This upright carries the left end of a bench mill's gantry. Datum: its outer face, h up from the base, d rearward from the gantry's middle.

- Foot block: 80 mm deep, 83 mm high, its outer face 10 mm inward. It has M5 threads at d ±20, h 20 and 60, and a slot for a 4 mm pin at d 0, h 20. It alone carries the weight.
- Two beams end 20 mm inward, with M8 cores at d 20, h 160 and 260.
- Back plate at d 40: M5 at h 160, 210 and 260, 10 mm inward. Brace inside: M5 at d 20, h 112. Cover at h 280: M3 at d ±20, 10 mm inward.
- A pulley, 27 mm across, ends 4.8 mm short of the beam-end plane at d 18, h 210. Its 9 mm belt must slip over that end.
- Sideways load: 200 N at h 210.
- Nothing may project outside.
- 200 a year.

Two planes fix the thickness: the beams end 20 mm inside the outer face. A flat bar of 80 x 20 mm fits that and the foot's depth.

The lowest 83 mm is cut back to 10 mm, so the column's shoulder stands on the foot. The tongue outside the foot ends 0.5 mm above the base, which keeps all weight on the shoulder. One pin sets its place front to back, and four M5 screws hold it.

Sideways, 200 N acts 127 mm above the foot. Even if the 10 mm tongue took this alone, 25,400 N mm / 1,333 mm³ is about 19 MPa. Strength is no concern.

The belt needs 9 mm and has 4.8 mm. A pocket 38 x 38 mm and 5 mm deep opens the gap to 9.8 mm and leaves a 15 mm wall.

M8 and M5 heads sink into counterbores, so the outside stays clear. Aluminium 6061 is milled from bar, the edges are tapped in a jig, and powder coating finishes it.

The model, in build123d:

```python
"""Left column, the right one's mirror image with the belt's pocket added. x runs forward (d = -x), y runs up (y = h), and z points outward from the outer face at z = 0."""

from typing import NamedTuple
from build123d import *

HIGH = (Align.CENTER, Align.CENTER, Align.MAX)
FRONT = (0, -1, 0)
UP = (0, 0, 1)
DOWN = (0, 0, -1)
PITCH = {3: 0.5, 4: 0.7, 5: 0.8, 6: 1.0, 8: 1.25}
CLEARANCE = {3: 3.4, 4: 4.5, 5: 5.5, 6: 6.6, 8: 9.0}
COUNTERBORE = {4: 8.0, 5: 9.5, 6: 11.0, 8: 14.0}
SUNK_HEAD = 2.24  # ISO 10642 head, in diameters
DOWEL_D = 4
DOWEL_SEAT = 6
PRESS = -0.02
DOWEL_SLOT = 3
SHEET = 1.9
SERIES_40 = (40, 4.5, 20, 7.5, 12.3)
SUPPORT_CENTRE = 22
BASE_W = 576
BASE_H = 80
GANTRY_Y, COLUMN_T, COLUMN_D, GANTRY_TOP, COLUMN_TONGUE = 129, 20, 80, 360, 10
COLUMN_H = GANTRY_TOP - BASE_H
FOOT_H = 83
FOOT_ROWS = (20, 60)
FOOT_PITCH = 40
TONGUE_GAP = 0.5
BELT_RELIEF, BELT_RELIEF_DEPTH, BELT_RELIEF_R = 38, 5, 8.5  # the X belt passes the pulley's end through this pocket of the left column
KNEE_ROW = 26
X_Z = 290
X_RAIL_PITCH = 100
BEAM_Y = GANTRY_Y + SERIES_40[0] / 2
BACK_Y = GANTRY_Y + COLUMN_D / 2
BACK_H = X_RAIL_PITCH + SERIES_40[0]
BACK_EDGE_X = 278
X_SCREW_Y = BACK_Y - SUPPORT_CENTRE


def both(half, middle=0):
    return (middle - half, middle + half)


def spots(xs, ys, zs):
    """Every combination of the given coordinates."""
    many = lambda v: v if isinstance(v, (tuple, list)) else (v,)
    return [(x, y, z) for x in many(xs) for y in many(ys) for z in many(zs)]


class Holes(NamedTuple):
    """Like holes for screws or pins of one size. depth is the hole's, or the thread's; a blind one is drilled further by its run-out."""
    kind: str
    size: int
    mouths: list
    way: tuple
    depth: float
    seat: float = 0
    runout: float = 0
    fine: float = 0
    fit: float = 0
    along: tuple = ()

    @property
    def pitch(self):
        return self.fine or PITCH[self.size]

    @property
    def drill(self):
        return {"tapped": round(self.size - self.pitch + 0.01, 1), "reamed": self.size - 0.1}.get(self.kind, CLEARANCE[self.size])

    def places(self, sunk=0):
        return [Location(Plane(Vector(at) + Vector(self.way) * sunk, z_dir=-Vector(self.way))) for at in self.mouths]

    def seats(self, *copies):
        """Where the screws' heads bear, on each copy of the piece."""
        return [copy * place for copy in copies for place in self.places(self.seat)]


def bored(size, mouths, depth, seat, way=DOWN):
    return Holes("counterbored", size, mouths, way, depth, seat)


def sunk(size, mouths, depth, way=DOWN):
    return Holes("countersunk", size, mouths, way, depth)


def blind(size, mouths, depth, way=DOWN):
    return Holes("tapped", size, mouths, way, depth, runout=round(1.7 * PITCH[size], 1))


def reamed(mouths, depth, fit, way=DOWN, runout=1):
    return Holes("reamed", DOWEL_D, mouths, way, depth, depth, runout, fit=fit)


def drill(table):
    """Cuts a piece's holes."""
    for holes in table.values():
        if holes.kind == "slotted":
            with BuildSketch(*[Plane(at, x_dir=holes.along, z_dir=holes.way) for at in holes.mouths]) as slots:
                SlotCenterToCenter(DOWEL_SLOT, holes.size + holes.fit)
            extrude(slots.sketch, holes.depth, dir=holes.way, mode=Mode.SUBTRACT)
            continue
        with Locations(*holes.places()):
            if holes.kind == "counterbored":
                CounterBoreHole(holes.drill / 2, COUNTERBORE[holes.size] / 2, holes.seat, holes.depth)
            elif holes.kind == "countersunk":
                CounterSinkHole(holes.drill / 2, SUNK_HEAD * holes.size / 2, holes.depth, 90)
            elif holes.kind == "reamed":
                CounterSinkHole((holes.size + holes.fit) / 2, holes.size / 2 + 0.3, holes.depth, 90)
            else:
                Hole((holes.size if holes.kind == "tapped" else holes.drill) / 2, holes.depth)
            if holes.runout:
                Hole(holes.drill / 2, holes.depth + holes.runout)


def outline(corners):
    """A face through corners (x, y) or (x, y, radius)."""
    with BuildSketch() as flat:
        with BuildLine():
            Polyline(*[c[:2] for c in corners], close=True)
        make_face()
        for x, y, radius in (c for c in corners if len(c) > 2):
            fillet(flat.vertices().sort_by_distance((x, y, 0))[0], radius)
    face = flat.sketch.face()
    return face if face.normal_at().Z > 0 else -face


def rectangle(x0, x1, y0, y1, *radius):
    return [(x0, y0, *radius), (x1, y0, *radius), (x1, y1, *radius), (x0, y1, *radius)]


SHELF = Pos(0, GANTRY_Y, X_Z - BACK_H / 2 - SHEET)
COLUMN_OUTLINE = rectangle(*both(COLUMN_D / 2), TONGUE_GAP, COLUMN_H)
BEAM_ROWS = both(X_RAIL_PITCH / 2, X_Z - BASE_H)


def column_holes(rear):
    """rear: 1 or -1, the column's edge that takes the back plate."""
    return {"foot": bored(5, spots(both(FOOT_PITCH / 2), FOOT_ROWS, 0), COLUMN_TONGUE, 5.5),
            "dowel": reamed(spots(0, FOOT_ROWS[0], -COLUMN_TONGUE), DOWEL_SEAT, PRESS, UP),
            "knee": blind(5, spots(rear * (BEAM_Y - GANTRY_Y), SHELF.position.Z - KNEE_ROW - BASE_H, -COLUMN_T), 13, UP),
            "beams": bored(8, spots(rear * (BEAM_Y - GANTRY_Y), BEAM_ROWS, 0), COLUMN_T, 8.2),
            "back": blind(5, spots(rear * COLUMN_D / 2, (*BEAM_ROWS, X_Z - BASE_H), BACK_EDGE_X - BASE_W / 2), 11, (-rear, 0, 0)),
            "top": blind(3, spots(both(FOOT_PITCH / 2), COLUMN_H, -COLUMN_T / 2), 7, FRONT)}


RIGHT_COLUMN_HOLES = column_holes(1)
BELT_POCKET = rectangle(*both(BELT_RELIEF / 2, GANTRY_Y - X_SCREW_Y), *both(BELT_RELIEF / 2, X_Z - BASE_H), BELT_RELIEF_R)


def make_right_column():
    with BuildPart() as column:
        extrude(outline(COLUMN_OUTLINE), -COLUMN_T)
        with Locations((0, FOOT_H / 2, -COLUMN_TONGUE)):  # the rebate stands on the foot
            Box(COLUMN_D, FOOT_H, COLUMN_T - COLUMN_TONGUE, align=HIGH, mode=Mode.SUBTRACT)
        drill(RIGHT_COLUMN_HOLES)
    return column.part


with BuildPart() as column:
    add(make_right_column())
    mirror(about=Plane.YZ, mode=Mode.REPLACE)
    extrude(Pos(0, 0, -COLUMN_T) * outline(BELT_POCKET), BELT_RELIEF_DEPTH, mode=Mode.SUBTRACT)

result = column.part
```
